- Joins a telescopic pole to a pool vacuum head and lets it swing; 60,000 a year.
- Datum: the pivot, z along the pole.
- Pole: 32 mm outside, 29.5 mm inside, with two 7 mm side holes up to 20 mm from its end.
- Pedestal: 30.8 mm wide at the pivot and 31.2 mm wide 12 mm below, with an 8 mm crown radius. Its front slopes outward toward the foot, and 12 mm below the pivot it lies 11.9 mm ahead of it.
- Pin: 8.6 mm diameter. Its head bears 22.5 mm left of centre; its 7.4 mm neck runs from 19.5 to 23 mm on the right, before an 8.6 mm split ball.
- Spring clip: 6.5 mm buttons at z 42 that dip 1.6 mm when pinched; legs 24.2 mm over their outer faces when free, needing 0.5 mm of preload each; a tail 3 mm wide and 9.5 mm deep, up to z 105. It enters from the front.
- Load: 200 N along the pole, in pool water.

The pole slides over a 29 mm shank, which reaches z 118 for a long, steady fit. I mould the handle in PP and leave the shank open at the front, so that one core forms the pocket and the clip can enter.

The flats inside are 23.2 mm apart and press each clip leg in by 0.5 mm. The button holes are 6.8 mm wide and stretched downward by 1.6 mm for the dip. Two hooks stop the tail swinging out but let it slide, so the buttons alone carry the pole.

Below, a yoke 45 mm wide straddles the pedestal with a 32 mm gap. Its holes are 8.9 mm, but the right ear ends in a 2.5 mm lip of 7.7 mm bore, behind which the pin's ball catches.

The 6.5 mm ears are pocketed 3.5 mm deep round a boss, to avoid solid lumps. Two ribs under the arch meet the pedestal when the pole lies flat. Side slides form the holes and ear pockets.

The model, in FreeCAD:

```python
"""Handle. Origin on the pivot, shank along z, open toward -y."""

from math import radians, sin, sqrt, tan
import FreeCAD as App
import Part
from FreeCAD import Vector

DRAFT, RIB_DRAFT = 1, 0.5  # degrees
LIP_R = 0.8
BARB_LAND = 0.6
SHANK_D, SHANK_FOOT, SHANK_FLOOR, SHANK_TOP, DOME = 29, 21, 24, 118, 0.4
SHANK_WALL, SHANK_CAP = 2, 3
OPENING, OPENING_LIP = 23.2, 7
YOKE_WIDTH, YOKE_DEPTH, YOKE_TOP, SHOULDER, SHOULDER_R = 45, 24, 22.5, 8, 7
EAR_GAP, BRIDGE_Z, BRIDGE_R = 32, 20, 8
EAR_POCKET, EAR_RIM, POCKET_TOP, BOSS_D = 3.5, 2.5, 12, 13  # coring of the ears
STOP_RIB, STOP_PITCH, STOP_Z = 2.8, 12, 11.5  # two ribs that meet the pedestal when the pole lies flat
BUTTON_Z, BUTTON_HOLE = 42, 6.8  # for a pole whose holes lie up to 20 from its end
BUTTON_DROP = 1.6  # the buttons tilt and dip as they are pinched, so their holes are oval
KEEPER, KEEPER_HEIGHT, KEEPER_Z, KEEPER_BARB, KEEPER_NOSE, KEEPER_PLAY = 2, 4, 58, 0.8, 2.5, 0.2  # KEEPER_Z from the buttons
PIVOT_HOLE, CATCH_HOLE, CATCH_LIP = 8.9, 7.7, 2.5  # the ball snaps past a lip in the far ear
LEG = 3
CLIP_WIDTH = 9.5

ORIGIN = Vector(0, 0, 0)
X, Y, Z = Vector(1, 0, 0), Vector(0, 1, 0), Vector(0, 0, 1)


def rounded_wire(corners):
    """Closed wire in the xz plane from corners (x, z, radius)."""
    points = [Vector(x, 0, z) for x, z, _ in corners]
    bends = []
    for i, (_, _, r) in enumerate(corners):
        corner = points[i]
        back = (points[i - 1] - corner).normalize()
        ahead = (points[(i + 1) % len(points)] - corner).normalize()
        angle = back.getAngle(ahead) / 2
        reach = r / tan(angle)
        middle = corner + (back + ahead).normalize() * (r / sin(angle) - r)
        bends.append((r, corner + back * reach, middle, corner + ahead * reach))
    edges = []
    for i, (r, start, middle, end) in enumerate(bends):
        edges.append(Part.LineSegment(bends[i - 1][3], start).toShape())
        if r:
            edges.append(Part.Arc(start, middle, end).toShape())
    return Part.Wire(edges)


def extrude_drafted(wire, along, angle):
    """Solid that narrows by the draft angle from the wire on."""
    inset = along.Length * tan(radians(angle))
    end = wire.makeOffset2D(-inset).Wires[0].translated(along)
    return Part.makeLoft([wire, end], True, True)


def drafted_bar(x, y, z, width, height, length):
    """Drafted bar from y toward -y, centred on x and z."""
    wire = rounded_wire([
        (x - width / 2, z - height / 2, 0), (x + width / 2, z - height / 2, 0),
        (x + width / 2, z + height / 2, 0), (x - width / 2, z + height / 2, 0),
    ]).translated(Vector(0, y, 0))
    return extrude_drafted(wire, Vector(0, -length, 0), RIB_DRAFT)


def slot_along_x(low, high, width):
    """Upright slot across the yoke, its arcs centred at z = low and high."""
    x, r = -YOKE_WIDTH, width / 2
    wire = Part.Wire([
        Part.LineSegment(Vector(x, r, low), Vector(x, r, high)).toShape(),
        Part.Arc(Vector(x, r, high), Vector(x, 0, high + r), Vector(x, -r, high)).toShape(),
        Part.LineSegment(Vector(x, -r, high), Vector(x, -r, low)).toShape(),
        Part.Arc(Vector(x, -r, low), Vector(x, 0, low - r), Vector(x, r, low)).toShape(),
    ])
    return Part.Face(wire).extrude(Vector(2 * YOKE_WIDTH, 0, 0))


# yoke and ears
half = YOKE_WIDTH / 2
arch = rounded_wire([
    (-half, -YOKE_TOP, 0),
    (-half, YOKE_TOP - SHOULDER, SHOULDER_R), (-half + SHOULDER, YOKE_TOP, SHOULDER_R),
    (half - SHOULDER, YOKE_TOP, SHOULDER_R), (half, YOKE_TOP - SHOULDER, SHOULDER_R),
    (half, -YOKE_TOP, 0), (EAR_GAP / 2, -YOKE_TOP, 0),
    (EAR_GAP / 2, BRIDGE_Z, BRIDGE_R), (-EAR_GAP / 2, BRIDGE_Z, BRIDGE_R),
    (-EAR_GAP / 2, -YOKE_TOP, 0),
])
stop_ribs = [
    drafted_bar(
        side * STOP_PITCH / 2, 0, (STOP_Z + SHANK_FOOT) / 2,
        STOP_RIB, SHANK_FOOT - STOP_Z, YOKE_DEPTH / 2 + 1,
    )
    for side in (-1, 1)
]
yoke_outline = slot_along_x(0, 2 * SHANK_FLOOR, YOKE_DEPTH)
front = extrude_drafted(arch, Vector(0, -(YOKE_DEPTH / 2 + 1), 0), RIB_DRAFT).multiFuse(stop_ribs)
handle = front.fuse(front.mirror(ORIGIN, Y)).common(yoke_outline).removeSplitter()

pocket_r = YOKE_DEPTH / 2 - EAR_RIM
boss = Part.makeCone(
    BOSS_D / 2, BOSS_D / 2 + EAR_POCKET * tan(radians(DRAFT)), EAR_POCKET,
    Vector(-half, 0, 0), X,
)
pocket_wire = Part.Wire([
    Part.LineSegment(Vector(-half, pocket_r, 0), Vector(-half, pocket_r, POCKET_TOP)).toShape(),
    Part.LineSegment(Vector(-half, pocket_r, POCKET_TOP), Vector(-half, -pocket_r, POCKET_TOP)).toShape(),
    Part.LineSegment(Vector(-half, -pocket_r, POCKET_TOP), Vector(-half, -pocket_r, 0)).toShape(),
    Part.Arc(Vector(-half, -pocket_r, 0), Vector(-half, 0, -pocket_r), Vector(-half, pocket_r, 0)).toShape(),
])
ear_pocket = extrude_drafted(pocket_wire, Vector(EAR_POCKET, 0, 0), DRAFT).cut(boss)
handle = handle.cut(ear_pocket).cut(ear_pocket.mirror(ORIGIN, X))

# shank, open at the front
dome_r = ((SHANK_D / 2) ** 2 + DOME**2) / (2 * DOME)
dome_mid = Vector(SHANK_D / 4, 0, SHANK_TOP - dome_r + sqrt(dome_r**2 - (SHANK_D / 4) ** 2))
foot, foot_rim = Vector(0, 0, SHANK_FOOT), Vector(SHANK_D / 2, 0, SHANK_FOOT)
top, top_rim = Vector(0, 0, SHANK_TOP), Vector(SHANK_D / 2, 0, SHANK_TOP - DOME)
shank = Part.Face(Part.Wire([
    Part.LineSegment(foot, foot_rim).toShape(),
    Part.LineSegment(foot_rim, top_rim).toShape(),
    Part.Arc(top_rim, dome_mid, top).toShape(),
    Part.LineSegment(top, foot).toShape(),
])).revolve(ORIGIN, Z, 360)
lip = [e for e in shank.Edges if all(abs(v.Z - top_rim.z) < 0.01 for v in e.Vertexes)]
shank = shank.makeFillet(LIP_R, lip)

right_lip = Part.makeBox(
    SHANK_D, 2 * OPENING_LIP, SHANK_TOP, Vector(OPENING / 2, -OPENING_LIP, 0)
).rotated(Vector(OPENING / 2, 0, 0), Z, DRAFT)
left_lip = Part.makeBox(
    SHANK_D, 2 * OPENING_LIP, SHANK_TOP, Vector(-OPENING / 2 - SHANK_D, -OPENING_LIP, 0)
).rotated(Vector(-OPENING / 2, 0, 0), Z, -DRAFT)
bore = (
    Part.makeCylinder(SHANK_D / 2 - SHANK_WALL, SHANK_TOP)
    .fuse(Part.makeBox(SHANK_D, SHANK_D, SHANK_TOP, Vector(-SHANK_D / 2, -SHANK_D, 0)))
    .cut(right_lip)
    .cut(left_lip)
)
rise, roof = SHANK_D * tan(radians(RIB_DRAFT)), SHANK_TOP - SHANK_CAP
bore_ends = Part.Face(Part.makePolygon([
    Vector(-SHANK_D, -SHANK_D, SHANK_FLOOR - rise), Vector(-SHANK_D, SHANK_D, SHANK_FLOOR + rise),
    Vector(-SHANK_D, SHANK_D, roof - rise), Vector(-SHANK_D, -SHANK_D, roof + rise),
    Vector(-SHANK_D, -SHANK_D, SHANK_FLOOR - rise),
])).extrude(Vector(2 * SHANK_D, 0, 0))
cavity = bore.common(bore_ends).removeSplitter()
handle = handle.fuse(shank).cut(cavity)

# keeper: two hooks round the clip's tail, over a window in the rear wall
root, catch, gap = (SHANK_D - SHANK_WALL) / 2, -CLIP_WIDTH / 2, LEG / 2 + KEEPER_PLAY
keeper = drafted_bar(
    0, root, BUTTON_Z + KEEPER_Z,
    2 * (gap + KEEPER), KEEPER_HEIGHT, root - catch + KEEPER_NOSE,
)
hook = [
    (gap + KEEPER_PLAY, catch - KEEPER_NOSE),
    (gap - KEEPER_BARB, catch - BARB_LAND),
    (gap - KEEPER_BARB, catch),
    (gap, catch),
    (gap + (SHANK_D - catch) * tan(radians(RIB_DRAFT)), SHANK_D),
]
window_z = BUTTON_Z + KEEPER_Z - KEEPER_HEIGHT / 2
window = Part.Face(Part.makePolygon([
    Vector(x, y, window_z)
    for x, y in hook + [(-x, y) for x, y in reversed(hook)] + hook[:1]
])).extrude(Vector(0, 0, KEEPER_HEIGHT))
handle = handle.fuse(keeper).cut(window)

# holes for the buttons and the pivot pin
button_holes = slot_along_x(BUTTON_Z - BUTTON_DROP, BUTTON_Z, BUTTON_HOLE)
catch_hole = Part.makeCylinder(CATCH_HOLE / 2, 2 * YOKE_WIDTH, Vector(-YOKE_WIDTH, 0, 0), X)
pivot_hole = Part.makeCylinder(PIVOT_HOLE / 2, YOKE_WIDTH, Vector(YOKE_WIDTH / 2 - CATCH_LIP, 0, 0), -X)
handle = handle.cut(button_holes).cut(catch_hole).cut(pivot_hole)

result = handle.removeSplitter()
Part.show(result)
```
